Between the two covers of a miniature gearmotor sits the piece that holds the motor and sets the gears' centres. Taking x from the output axis and z from the drive's bottom, it fills z = 5.2 to 15.5 within 23 × 12.4 mm about x = 5.4, and may reach into both covers. It holds a motor 10 mm across, 8 mm over its flats, with its front face at z = 14.5 on x = 11.35 and a boss on that face, 4 mm across and 0.5 mm high; a 1.2 mm spindle that turns on x = 0 with up to 10 N sideways; and a fixed 1 mm pin on x = 5.85, its foot at z = 13.2 and knurled to 1.06 mm across over 2 mm. A gear 9.3 mm across rests round the pin at z = 15.8, another at z = 17.3 round the spindle, and four 1 mm screws pass at x = -4.6 and 15.4, y = ±4.75. Motor and gear cover must stay put while the drive is turned over in assembly; the can may reach 100 °C, the gears should be visible, and 40,000 are made a year.

Heat and visibility call for clear polycarbonate, moulded with its pockets open toward the bottom. Both bores that set the gears' centres are formed by pins in one mould half, which keeps 5.85 mm true.

The motor does not touch the drafted pocket walls. Six small ribs, each pressing in 0.05 mm, centre it and hold it when the case is turned over. Six more on two lips do the same for the gear cover. The lips leave a 9 mm gap where the lower gear sweeps past.

The spindle's bearing runs from z = 13 to 17.3, and a cross of 1 mm ribs ties its boss to the walls against the 10 N. Its collar is cut away where the lower gear's teeth pass, with 0.15 mm to spare. The pin's hole is 0.99 mm for a press fit and closed below, so the pin stops at its depth. Short tongues reach into the bottom cover and align it.

CAD program (CadQuery, mm):

```python
"""Middle case. Open toward the bottom cover."""

import math
import cadquery as cq

OUTPUT_OFF = 5.4  # output axis from the middle of the case
CASE_L, CASE_W, CASE_R = 23, 12.4, 1.2
WALL, DRAFT = 1, 0.5
SEAM_Z = 5.2
EAR_Z = 15.5
INSIDE_R, BORE_LEAD = 0.3, 0.1  # inside corners; mouths of the small bores
FLOOR = 1  # of bottom cover and middle case
PILOT_H, PILOT_PLAY, LEAD_IN = 1.2, 0.05, 0.3  # a lip at each end of the middle case stands up into the gear cover
PILOT_GAP = 9  # between the two lips, for the first gear
CRUSH_R, CRUSH = 0.4, 0.05  # crush ribs centre and hold motor and gear cover; how far each presses in
MOTOR_RIB_Y, PILOT_RIB_X = 1.8, 7  # from the middle of motor and case
TONGUE_H, TONGUE_Y = 1, 2.4  # ribs of the middle case reach into the bottom cover
CASE_SCREW_GRID = (20, 9.5)
CASE_SCREW_CLEAR = 1.1
CASE_BOSS_D = 3.15
PIN_D = 1
PIN_PRESS = 0.01
SPINDLE_BORE = 1.25
MIDDLE_PIN_Z = 13.2
SPINDLE_BOSS_Z = 13
PIN_BOSS_D, RIB_T, RIB_H = 3.3, 1, 1.2
COLLAR_SEAT_H, COLLAR_PLAY = 0.3, 0.15  # the second gear sits over its collar until the spindle goes in
MOTOR_D = 10
MOTOR_FLATS = 8
MOTOR_HOLE_D = 4.4
MOTOR_PLAY = 0.1
STAGES = [(0.2, (10, 0.3, 2.54), (45, -0.8, 9.32)),
          (0.25, (11, 0.35, 3.46), (36, -0.59, 9.32)),
          (0.3, (8, 0.4, 3.22), (31, -0.54, 9.78)),
          (0.35, (8, 0.5, 3.78), (25, -0.41, 9.4))]
MIDDLE_X, FIRST_CENTRES = 5.85, 5.5  # from the output to the middle pin, and on to the motor
GEAR_Z = [(15.8, 16.6, 18.4), (17, 18.1, 21.1), (18.5, 20.8, 24.9)]  # underside, top of the wheel, top of the pinion
MOTOR_X = MIDDLE_X + FIRST_CENTRES
MOTOR_Z = EAR_Z - FLOOR  # the motor's front face
POCKET_PLAY = MOTOR_PLAY + (MOTOR_Z - SEAM_Z) * math.tan(math.radians(DRAFT))  # at the pocket's mouth
PARTITION_X = MOTOR_X - MOTOR_FLATS / 2 - POCKET_PLAY - WALL / 2
COLLAR_Z = GEAR_Z[1][0] + COLLAR_SEAT_H  # top of the spindle's bearing
END_X = OUTPUT_OFF - CASE_L / 2  # the case's end beside the output
CASE_SCREWS = [(OUTPUT_OFF + i * CASE_SCREW_GRID[0] / 2, j * CASE_SCREW_GRID[1] / 2) for i in (-1, 1) for j in (-1, 1)]


def level(z, x=0):
    return cq.Workplane("XY", origin=(x, 0, z))


def lead_in(x, z, d, way, size=BORE_LEAD):
    """The chamfer at the mouth of a bore that starts at (x, 0, z) and runs up (1) or down (-1)."""
    return cq.Solid.makeCone(d / 2 + size, d / 2, size, cq.Vector(x, 0, z), cq.Vector(0, 0, way))


def case_room(inset=0):
    """The inside of the case between its four screw bosses."""
    return (
        cq.Sketch()
        .push([(OUTPUT_OFF, 0)])
        .rect(CASE_L - 2 * (WALL + inset), CASE_W - 2 * (WALL + inset))
        .reset()
        .push(CASE_SCREWS)
        .circle(CASE_BOSS_D / 2 + inset, mode="s")
        .reset()
        .clean()
    )


def room_part(end):
    """The case's inside up to x = end, without the roots of the end tongues."""
    root_y = TONGUE_Y + WALL / 2
    return (
        case_room()
        .push([(end + CASE_L / 2, 0)])
        .rect(CASE_L, CASE_W, mode="s")
        .reset()
        .push([(END_X + WALL, -root_y), (END_X + WALL, root_y)])
        .rect(2 * (WALL + PILOT_PLAY), 2 * WALL, mode="s")
        .reset()
        .clean()
    )


def motor_pocket(start, play):
    """The pocket's mouth: it follows the can's round sides and its outer flat, and is square toward x = start."""
    radius, end = MOTOR_D / 2 + play, MOTOR_X + MOTOR_FLATS / 2 + play
    corner = math.sqrt(radius ** 2 - (end - MOTOR_X) ** 2)
    middle = (math.pi / 2 + math.atan2(corner, end - MOTOR_X)) / 2
    arc_x, arc_y = MOTOR_X + radius * math.cos(middle), radius * math.sin(middle)
    return (
        level(SEAM_Z)
        .moveTo(MOTOR_X, radius)
        .lineTo(start, radius)
        .lineTo(start, -radius)
        .lineTo(MOTOR_X, -radius)
        .threePointArc((arc_x, -arc_y), (end, -corner))
        .lineTo(end, corner)
        .threePointArc((arc_x, arc_y), (MOTOR_X, radius))
        .close()
    )


tongue_z, rib_h = SEAM_Z - TONGUE_H, MOTOR_Z - SEAM_Z - WALL
outline = cq.Sketch().rect(CASE_L, CASE_W).vertices().fillet(CASE_R).reset()
case = level(SEAM_Z, OUTPUT_OFF).placeSketch(outline).extrude(EAR_Z - SEAM_Z, taper=DRAFT)

# the gear cover is pushed over two lips, whose ribs centre it and keep it on until the screws are in
lips = (
    level(EAR_Z).placeSketch(case_room(PILOT_PLAY)).extrude(PILOT_H)
    .cut(level(EAR_Z).placeSketch(case_room(PILOT_PLAY + WALL)).extrude(PILOT_H))
    .cut(level(EAR_Z, MIDDLE_X).rect(PILOT_GAP, CASE_W).extrude(PILOT_H))
    .faces(">Z").edges().chamfer(LEAD_IN)
)
sunk = WALL + CRUSH_R - CRUSH
pilot_ribs = (
    level(EAR_Z, OUTPUT_OFF)
    .rarray(2 * PILOT_RIB_X, CASE_W - 2 * sunk, 2, 2)
    .circle(CRUSH_R)
    .pushPoints([(sunk - CASE_L / 2, 0), (CASE_L / 2 - sunk, 0)])
    .circle(CRUSH_R)
    .extrude(PILOT_H - LEAD_IN, taper=2 * DRAFT)
)
case = case.union(lips).union(pilot_ribs)

room = level(SEAM_Z).placeSketch(room_part(PARTITION_X - WALL / 2)).extrude(MOTOR_Z - SEAM_Z, taper=DRAFT)
case = case.cut(room)
case = case.edges().filter(lambda e: abs(e.Center().z - MOTOR_Z) < 1e-3).fillet(INSIDE_R)

tongues = (
    level(tongue_z)
    .pushPoints([(PARTITION_X, 0)])
    .rect(WALL, CASE_W - 2 * (WALL + PILOT_PLAY))
    .pushPoints([(END_X + 1.5 * WALL + PILOT_PLAY, y) for y in (-TONGUE_Y, TONGUE_Y)])
    .rect(WALL, WALL)
    .extrude(TONGUE_H)
    .faces("<Z").edges().chamfer(LEAD_IN)
)
case = case.union(tongues)

# a cross of ribs ties the spindle's bearing to the walls: it takes the spindle's side load
rib_start = END_X + WALL / 2
case = case.union(level(MOTOR_Z).rect(RIB_T, CASE_W - WALL).extrude(-RIB_H, taper=DRAFT))
case = case.union(
    level(MOTOR_Z, (rib_start + PARTITION_X) / 2)
    .rect(PARTITION_X - rib_start, RIB_T)
    .extrude(-RIB_H, taper=DRAFT)
)

# bosses for the two pins, and a collar on each for the gear that rests there
for x, foot_z, collar_z in ((0, SPINDLE_BOSS_Z, COLLAR_Z), (MIDDLE_X, MIDDLE_PIN_Z - WALL, GEAR_Z[0][0])):
    boss = level(MOTOR_Z, x).circle(PIN_BOSS_D / 2).extrude(foot_z - MOTOR_Z, taper=2 * DRAFT)
    collar = level(EAR_Z, x).circle(PIN_BOSS_D / 2).extrude(collar_z - EAR_Z)
    if x != MIDDLE_X:
        # the first gear's teeth pass here
        collar = collar.cut(
            level(EAR_Z, MIDDLE_X).circle(STAGES[0][2][2] / 2 + COLLAR_PLAY).extrude(collar_z - EAR_Z)
        )
    case = case.union(boss).union(collar)
for x, d, low, top in ((0, SPINDLE_BORE, SPINDLE_BOSS_Z, COLLAR_Z), (MIDDLE_X, PIN_D - PIN_PRESS, MIDDLE_PIN_Z, GEAR_Z[0][0])):
    case = case.cut(level(low, x).circle(d / 2).extrude(top - low)).cut(cq.Workplane(obj=lead_in(x, top, d, -1)))

# the motor is pressed in between six ribs, which alone locate it
case = case.cut(motor_pocket(PARTITION_X + WALL / 2, POCKET_PLAY).extrude(MOTOR_Z - SEAM_Z, taper=DRAFT))
rib_y = MOTOR_D / 2 + CRUSH_R - CRUSH
motor_ribs = (
    level(MOTOR_Z, MOTOR_X)
    .rarray(MOTOR_FLATS + 2 * (CRUSH_R - CRUSH), 2 * MOTOR_RIB_Y, 2, 2)
    .circle(CRUSH_R)
    .pushPoints([(0, -rib_y), (0, rib_y)])
    .circle(CRUSH_R)
    .extrude(-rib_h, taper=DRAFT)
)
case = (
    case.union(motor_ribs)
    .cut(level(MOTOR_Z, MOTOR_X).circle(MOTOR_HOLE_D / 2).extrude(FLOOR))
    .cut(cq.Workplane(obj=lead_in(MOTOR_X, MOTOR_Z, MOTOR_HOLE_D, 1, LEAD_IN)))
    .cut(level(EAR_Z).pushPoints(CASE_SCREWS).circle(CASE_SCREW_CLEAR / 2).extrude(SEAM_Z - EAR_Z, taper=-DRAFT))
)

result = case
```
